- Single-use lab tray: 96 round wells, each holding 300 µL with 1 mm of freeboard.
- Datum: footprint's left and back edges; base.
- Instrument nest: footprint 127.76 x 85.48 mm; height 14.35 mm.
- Pipettes: 12 x 8 wells at 9 mm pitch, the first 14.38 mm from the left and 11.24 mm from the back. Turning it round must show.
- Lid: body 122.5 to 124.5 x 80.5 to 82.3 mm, above a flange 7.62 mm high on the long sides and 2.41 mm on the ends, ±0.38. The lid hangs 6.7 mm below the top.
- Heating block, 110 x 73 mm: takes the wells' lowest 2.5 mm. Wells end at least 1 mm above the base.
- An identical tray stacks on top, clear of 0.05 mm sealing film, within 1 mm of centre.
- 100 N on top; wells stay off the bench.
- -80 to 121 °C; ethanol, DMSO, bleach.
- 1,000,000 a year, no hand finishing.

DMSO and 121 °C together rule out polystyrene and polycarbonate, so the tray is medical polypropylene. A million a year with no hand work means one injection moulding, with its gate mark sunk in the deck below the sealing rims.

Height sets the well: 14.35 less 1.1 mm of clearance and a 0.8 mm wall leaves 12.45 mm. A 6.4 mm bore with a round bottom then holds 339 µL to the brim.

A bare 1 mm deck would let the cups touch the bench, so webs 8.35 mm deep tie them together and forked ribs carry the load to the skirt. The webs stop 4.5 mm above the base, clear of the heating block.

The rib feet end 0.8 mm up and land on the border of the tray below. This holds the upper cups 0.1 mm above its rims. The 1.25 mm flange wall leaves 0.52 to 0.61 mm of play a side.

The long flange is 7.4 mm high, so a lid clears it by 0.25 mm. One cut corner shows which way round the tray is.

CAD program (build123d, mm):

```python
"""Plate. The origin is the centre of the footprint, on the base; +X is right, +Y is back and +Z is up."""

from math import atan2, cos, degrees, hypot, radians, sin, sqrt, tan
from build123d import *

LENGTH, WIDTH, HEIGHT = 127.76, 85.48, 14.35
CORNER_R, SIDE_FLANGE_R = 2, 0.7
END_FLANGE, SIDE_FLANGE = 2.41, 7.4  # the tall flange lies low in the standard's 7.62 +-0.38, so a lid ends above it
SKIRT_L, SKIRT_W = 124.5, 82.4  # carried down to the base
SKIRT_R = 1
CUT_CORNER = 8  # marks H1
WALL = 1
FLANGE_WALL = 1.25  # leaves 0.5 to 0.6 a side round the plate below
DRAFT, RELIEF_DRAFT = 1, 5  # walls; rims, border, fields and pads
EDGE_R, ROOT_R = 0.3, 0.2  # edges; roots of steps, ribs and cups
RIM_H, BORDER_H, BORDER_W = 0.5, 0.3, 1  # the rims stand above the border, so a seal meets them first
DECK_Z = HEIGHT - RIM_H
UNDER_DECK_Z = DECK_Z - WALL
FIELD_L, FIELD_W, FIELD_DEPTH = 16.5, 3.5, 0.15  # shallow marking fields
FIELD_X, FIELD_PITCH = 59, 27
COLUMNS, ROWS, PITCH = 12, 8, 9
WELL_D, RIM_D = 6.4, 8.6
LEAD_IN = 0.5  # a 45 degree chamfer at the mouth, for tips and mat plugs
WELL_WALL, WELL_DRAFT = 0.8, 1.5
CUP_Z = 1.1  # the round bottoms clear the bench, and come down on a carrier or nest under load
WELL_DEPTH = HEIGHT - CUP_Z - WELL_WALL  # with a U bottom: 340 uL to the brim
OUTER_X, OUTER_Y = (COLUMNS - 1) * PITCH / 2, (ROWS - 1) * PITCH / 2
RIB_DRAFT = 0.5
SIDE_RIBS, SIDE_RIB_PITCH, SIDE_RIB_T = 6, 2 * PITCH, 0.8
END_RIBS, END_RIB_PITCH, END_RIB_T = 3, 3 * PITCH, 1  # fewer and longer, so thicker
SEAT_Z = 0.8  # the rib feet rest on the border of the plate below, and keep the cups off its seal
RIB_FOOT = 3.5  # from the outside of the flange to where a rib's edge starts to rise
FORK, FORK_R, KNEE_R = 5.5, 0.5, 3  # a rib forks this far outside the wells' centres, to two cups
WEB_T, WEB_Z = 0.7, 4.5  # webs and forks leave the round bottoms free for a block or magnet
PIPS, PIP_PITCH, PIP_D, PIP_Z = 3, 4 * PITCH, 1.2, 5  # pips under each tall flange
SHELF_PIP = (-58, -38.5)  # and one under the shelf at the cut corner
PAD_D, PAD_H = 3, 0.2  # an ejector pad under the deck amid every four cups
GATE_RECESS_D, GATE_RECESS_DEPTH = 3, 0.2  # the gate lies in the middle, sunk below the seal


def skirt_outline(inset):
    """The skirt's plan with its cut corner, inset from the outside."""
    with BuildSketch() as outline:
        Rectangle(SKIRT_L - 2 * inset, SKIRT_W - 2 * inset)
        chamfer(outline.vertices().sort_by_distance((-LENGTH, -WIDTH))[0], CUT_CORNER - inset * (2 - sqrt(2)))
        fillet(outline.vertices(), SKIRT_R)
    return outline.sketch


def cove(outline, ledge):
    """The radius at the foot of a step, as far as the ledge under it reaches."""
    z = ledge.center().Z
    with BuildPart() as part:
        Box(2 * LENGTH, 2 * WIDTH, 2 * z)
        extrude(outline, amount=HEIGHT, taper=DRAFT)
        fillet(part.edges(Select.NEW), ROOT_R)
        extrude(ledge, amount=2 * ROOT_R, mode=Mode.INTERSECT)
    return part.part


def stepped_body(top, wall=0, flange_wall=0):
    """Flanges and skirt as one drafted block or, with walls given, the hollow inside them."""
    with BuildSketch() as low_flange:
        RectangleRounded(LENGTH - 2 * flange_wall, WIDTH - 2 * flange_wall, CORNER_R - flange_wall)
    with BuildSketch() as tall_flange:
        RectangleRounded(SKIRT_L - 2 * wall, WIDTH - 2 * flange_wall, SIDE_FLANGE_R)
    steps = [(low_flange.sketch, END_FLANGE - wall), (tall_flange.sketch, SIDE_FLANGE - wall), (skirt_outline(wall), top)]
    ledge = None
    with BuildPart() as body:
        for outline, height in steps:
            extrude(outline, amount=height, taper=DRAFT)
            fillet(body.edges().group_by(Axis.Z)[-1], EDGE_R)
            if ledge:
                add(cove(outline, ledge))
            ledge = body.faces().sort_by(Axis.Z)[-1]
    return body.part


def u_shape(top, wall=0):
    """A well's tapered bore with its round bottom, up to top; with a wall, the cup round it."""
    a = radians(WELL_DRAFT)
    ball_r = (WELL_D / 2 - WELL_DEPTH * tan(a)) * cos(a) / (1 - sin(a))
    centre_z, r = HEIGHT - WELL_DEPTH + ball_r, ball_r + wall
    with BuildPart() as shape:
        with BuildSketch(Plane.XZ):
            with BuildLine():
                bottom = CenterArc((0, centre_z), r, -90, 90 - WELL_DRAFT)
                Polyline(bottom @ 1, (r / cos(a) + (top - centre_z) * tan(a), top), (0, top), bottom @ 0)
            make_face()
        revolve()
    return shape.part


def hanging(outline, top, depth, angle):
    """An outline that hangs from the height top and narrows downward."""
    with BuildPart() as part:
        extrude(outline, amount=-depth)
        draft(part.faces().filter_by(Plane.XY, reverse=True), Plane.YX, angle)
    return Location((0, 0, top)) * part.part


def rib(span, thickness):
    """A rib from the flange (x = span), with a foot to stack on, that forks to two cups at x = 0."""
    from_left = (Align.MIN, Align.CENTER)
    with BuildSketch() as plan:
        with Locations((FORK, 0)):
            Rectangle(span - FORK, thickness, align=from_left)
            for y in (-PITCH / 2, PITCH / 2):
                Rectangle(hypot(FORK, y) - WELL_D / 2, thickness, degrees(atan2(y, -FORK)), from_left)
        fillet(plan.vertices().sort_by_distance((FORK, 0))[:3], FORK_R)
    with BuildPart() as part:
        add(hanging(plan.sketch, DECK_Z, DECK_Z - SEAT_Z, RIB_DRAFT))
        with BuildSketch(Plane.XZ) as relief:
            Polygon((0, SEAT_Z), (span - RIB_FOOT, SEAT_Z), (PITCH / 2, WEB_Z), (0, WEB_Z), align=None)
            fillet(relief.vertices().sort_by_distance((PITCH / 2, WEB_Z))[0], KNEE_R)
        extrude(amount=PITCH, both=True, mode=Mode.SUBTRACT)
    return part.part


def hollow():
    """The room under the deck, less the ribs, with a radius at each rib's root."""
    with BuildPart() as ribs:
        with PolarLocations(OUTER_X, 2), GridLocations(0, END_RIB_PITCH, 1, END_RIBS):
            add(rib(LENGTH / 2 - OUTER_X, END_RIB_T))
        with PolarLocations(OUTER_Y, 2, 90), GridLocations(0, SIDE_RIB_PITCH, 1, SIDE_RIBS):
            add(rib(WIDTH / 2 - OUTER_Y, SIDE_RIB_T))
    with BuildPart() as room:
        add(stepped_body(UNDER_DECK_Z, WALL, FLANGE_WALL))
        add(ribs.part, mode=Mode.SUBTRACT)
        fillet(room.edges(Select.NEW), ROOT_R)
    return room.part


def cup():
    """The outside of a well, flared where it meets the deck."""
    with BuildPart() as part:
        add(u_shape(UNDER_DECK_Z + WALL / 4, WELL_WALL))
        with Locations((0, 0, UNDER_DECK_Z + WALL / 4)):
            Cylinder(PITCH / 2 - ROOT_R, WALL / 2)
        chamfer(part.edges(Select.NEW), ROOT_R)
    return part.part


def bore():
    """The inside of a well, with its lead-in."""
    with BuildPart() as part:
        add(u_shape(HEIGHT))
        with Locations((0, 0, HEIGHT - LEAD_IN)):
            Cone(WELL_D / 2 - LEAD_IN, WELL_D / 2 + LEAD_IN, 2 * LEAD_IN)
    return part.part


wells = GridLocations(PITCH, PITCH, COLUMNS, ROWS).locations
pads = GridLocations(PITCH, PITCH, COLUMNS - 1, ROWS - 1).locations
pips = GridLocations(PIP_PITCH, WIDTH - 2 * FLANGE_WALL, PIPS, 2).locations
border_z, pip_top = DECK_Z + BORDER_H, SIDE_FLANGE - WALL / 2
sunk_deck = hanging(skirt_outline(BORDER_W + DECK_Z * tan(radians(DRAFT))), border_z, BORDER_H, RELIEF_DRAFT)
field = hanging(RectangleRounded(FIELD_W, FIELD_L, EDGE_R), DECK_Z, FIELD_DEPTH, RELIEF_DRAFT)
gate_recess = hanging(Circle(GATE_RECESS_D / 2), DECK_Z, GATE_RECESS_DEPTH, RELIEF_DRAFT)
pad = hanging(Circle(PAD_D / 2), UNDER_DECK_Z, PAD_H, RELIEF_DRAFT)
pip = hanging(Circle(PIP_D / 2), pip_top, pip_top - PIP_Z, RELIEF_DRAFT)
row_web = hanging(Rectangle(2 * OUTER_X, WEB_T), UNDER_DECK_Z, UNDER_DECK_Z - WEB_Z, RIB_DRAFT)
column_web = hanging(Rectangle(WEB_T, 2 * OUTER_Y), UNDER_DECK_Z, UNDER_DECK_Z - WEB_Z, RIB_DRAFT)
with BuildPart() as plate:
    # Shell: deck, skirt and flanges, with the ribs and pips
    add(stepped_body(border_z))
    add(hollow(), mode=Mode.SUBTRACT)
    with Locations(*pips, SHELF_PIP):
        add(pip)

    # Deck, sunk inside its border, with the marking fields, the gate's recess and the ejector pads
    add([sunk_deck, gate_recess], mode=Mode.SUBTRACT)
    with Locations((FIELD_X, 0)), GridLocations(0, FIELD_PITCH, 1, 2):
        add(field, mode=Mode.SUBTRACT)
    with Locations(*pads):
        add(pad)

    # Cups under the deck, and webs along their rows and columns
    with Locations(*wells):
        add(cup())
    with GridLocations(0, PITCH, 1, ROWS):
        add(row_web)
    with GridLocations(PITCH, 0, COLUMNS, 1):
        add(column_web)

    # Wells: sealing rim and bore
    with Locations(*wells):
        with Locations((0, 0, HEIGHT - RIM_H / 2)):
            Cone(RIM_D / 2 + RIM_H * tan(radians(RELIEF_DRAFT)), RIM_D / 2, RIM_H)
        add(bore(), mode=Mode.SUBTRACT)

result = plate.part
```
